The lifeline of a wall-climbing robot needs an anchor at the rear of its 3 mm base plate. Datum: robot's centre, on top of the plate; x is negative to the rear.
- Plate: ends at x -278. M6 from below at x -249, y 0, ±35.
- Cross beam: foot 5 mm high from x -161 to -191, upright to -166. M6 from below at x -182, y ±15, ±40. M4 screw tips at x -172, y 0, ±30.
- 18 mm posts at x -178, y ±61.
- Rear wall above: opening 108.6 wide, 10.3 high. M3 rim screws at x -265, y ±28.
- Rim pieces on the plate, 17 high, at both sides: from y ±55 outward, x -235.5 to -278.
- Tether: 6 mm screw link that can't slip out, at least 30 mm behind the plate; 2,000 N rearward, 900 N off the plate.
- Slack rope hangs here and mustn't chafe.
- A 4 mm wire guide points rearward from x -346, y 7, height 5, seated 12 deep.
- Outdoors; 60 a year.

Two load paths matter: the link's pull along the plate, and 900 N trying to peel the anchor off. A foot on the thin plate alone would bend it, so a tongue runs in to the cross beam, stepped to 5 mm thick over the beam's foot.

If the plate's screws took nothing, the tongue's screw row would see 900 x 147 = 132 N m on 72 mm of net width: 440 MPa. 7075-T6 yields at about 500, 6061-T6 at about 275, so it is 7075, milled from a block.

The link sits in a closed slot, 14 x 6.5 mm. Behind it 5.8 mm of metal remains, sheared at 2,000 / (2 x 58) = 17 MPa. Slack hangs on a round head of 35 mm, and its edges, drawn sharp, must be broken for the rope. Three holes clear the beam's screw tips.

The model, in FreeCAD:

```python
"""Tether hook. The tether is locked in the eye, and its slack is hung on the round head. The tongue takes a pull off the wall to the cross beam."""

import math

import FreeCAD as App
import Part
from FreeCAD import Vector

CLEAR = {2.5: 2.9, 3: 3.4, 4: 4.5, 5: 5.5, 6: 6.6, 8: 9}  # ISO 273 medium
CORNER_X = 171
RIM_R = 107
RIM_SCREW_R = 94
RIM_END_Y = 55
RIM_MID_SCREW = 28
ANCHOR_X, ANCHOR_PITCH = 249, 35  # three M6 from below, through the plate
BEAM_X = 161
BEAM_W = 30
BEAM_T = 5
BEAM_FOOT_X = 172
BEAM_FOOT_Y = (-132, -95, -30, 0, 30, 95, 132)
TONGUE_X = 182
TONGUE_Y = (-40, -15, 15, 40)
HOOK_T = 10
HOOK_HEAD = (-359, 40)
HOOK_HEAD_R = 17.5
PIN_Y = 7
PIN_X = -346
SIDES = (1, -1)


def block(x0, x1, y0, y1, z0, z1):
    return Part.makeBox(x1 - x0, y1 - y0, z1 - z0, Vector(x0, y0, z0))


def bore(places, d, depth, along=Vector(0, 0, -1), point=False):
    """Holes that run from each place in the direction along; point leaves the drill's cone."""
    holes = []
    for place in places:
        start = Vector(*place)
        hole = Part.makeCylinder(d / 2, depth, start, along)
        if point:
            hole = hole.fuse(Part.makeCone(d / 2, 0, 0.3 * d, start + along * depth, along))
        holes.append(hole)
    return holes


def round_corners(solid, points, radius):
    """Rounds the upright edges nearest to the points, as a cutter leaves them."""
    upright = [e for e in solid.Edges if e.BoundBox.ZLength > HOOK_T / 2]
    edges = [min(upright, key=lambda e: e.CenterOfMass.distanceToPoint(Vector(x, y, HOOK_T / 2))) for x, y in points]
    return solid.makeFillet(radius, edges)


RIM_MIDDLE_SCREW = (CORNER_X + RIM_SCREW_R, RIM_MID_SCREW)
ANCHOR_Y = (-ANCHOR_PITCH, 0, ANCHOR_PITCH)
TONGUE_SCREWS = [(-TONGUE_X, y) for y in TONGUE_Y]
TONGUE_END, TONGUE_HALF, TONGUE_STEP = BEAM_X + BEAM_T + 1, 48, BEAM_X + BEAM_W + 0.5
TONGUE_RELIEFS = [(-BEAM_FOOT_X, y, HOOK_T) for y in BEAM_FOOT_Y if abs(y) < TONGUE_HALF]  # over the tips of the beam's screws
HOOK_EDGE = [  # corners of the outline, each with its radius
    (-TONGUE_END, TONGUE_HALF, 3), (-TONGUE_STEP, TONGUE_HALF, 6), (-TONGUE_STEP - 10, RIM_END_Y - 1, 6),
    (-CORNER_X - RIM_R - 1, RIM_END_Y - 1, 3.2), (-CORNER_X - RIM_R - 1, 70, 2), (-292, 70, 3), (-295, 55, 3.5), (-322, 54, 12),
    (-337, 45, 12), (-352, 54, 0), (-352, 30, 0), (-334, 29, 5), (-336, 12, 3.5), (PIN_X, 12, 1), (PIN_X, 2, 1), (-329, 1, 6),
    (-306, 21, 10), (-288, 7, 4), (-CORNER_X - RIM_R, 7, 3.5), (-CORNER_X - RIM_R, 1 - RIM_END_Y, 2),
    (-TONGUE_STEP - 10, 1 - RIM_END_Y, 6), (-TONGUE_STEP, -TONGUE_HALF, 6), (-TONGUE_END, -TONGUE_HALF, 3)]
HOOK_SLOT = (-322, 22, 14, 6.5)  # a closed eye for the tether's 6 mm screw link
PIN_SEAT = 12
PIN_HOLE = 4.05


def rounded_polygon(corners):
    points = [Vector(x, y, 0) for x, y, r in corners]
    bends = []  # start, middle and end of the arc at each corner
    for i, (x, y, r) in enumerate(corners):
        p = points[i]
        back = (points[i - 1] - p).normalize()
        ahead = (points[(i + 1) % len(points)] - p).normalize()
        half = back.getAngle(ahead) / 2
        reach = r / math.tan(half)
        middle = p + (back + ahead).normalize() * (r / math.sin(half) - r)
        bends.append((p + back * reach, middle, p + ahead * reach))
    edges = []
    for i, (start, middle, end) in enumerate(bends):
        edges.append(Part.LineSegment(bends[i - 1][2], start).toShape())
        if corners[i][2]:
            edges.append(Part.Arc(start, middle, end).toShape())
    return Part.Face(Part.Wire(edges))


def slot(x, y, length, width):
    r = width / 2
    x0, x1 = x - length / 2 + r, x + length / 2 - r
    a, b, c, d = Vector(x0, y - r, 0), Vector(x1, y - r, 0), Vector(x1, y + r, 0), Vector(x0, y + r, 0)
    return Part.Face(Part.Wire([
        Part.LineSegment(a, b).toShape(),
        Part.Arc(b, Vector(x1 + r, y, 0), c).toShape(),
        Part.LineSegment(c, d).toShape(),
        Part.Arc(d, Vector(x0 - r, y, 0), a).toShape()]))


hook = rounded_polygon(HOOK_EDGE).extrude(Vector(0, 0, HOOK_T))
hook = hook.fuse(Part.makeCylinder(HOOK_HEAD_R, HOOK_T, Vector(*HOOK_HEAD, 0))).removeSplitter()
hook = round_corners(hook, [(PIN_X - 1, HOOK_HEAD[1] + s * 12) for s in SIDES], 3.2)
hook = hook.cut(slot(*HOOK_SLOT).extrude(Vector(0, 0, HOOK_T)))
hook = hook.cut(block(-TONGUE_STEP, -TONGUE_END, -RIM_END_Y, RIM_END_Y, 0, BEAM_T))

holes = bore([(-ANCHOR_X, y, HOOK_T) for y in ANCHOR_Y] + [(*p, HOOK_T) for p in TONGUE_SCREWS], 6, HOOK_T)
holes += bore([(-RIM_MIDDLE_SCREW[0], s * RIM_MID_SCREW, HOOK_T) for s in SIDES], CLEAR[3], HOOK_T)
holes += bore(TONGUE_RELIEFS, CLEAR[4], HOOK_T)
holes += bore([(PIN_X, PIN_Y, HOOK_T / 2)], PIN_HOLE, PIN_SEAT, Vector(1, 0, 0), point=True)

result = hook.cut(holes)
Part.show(result)
```
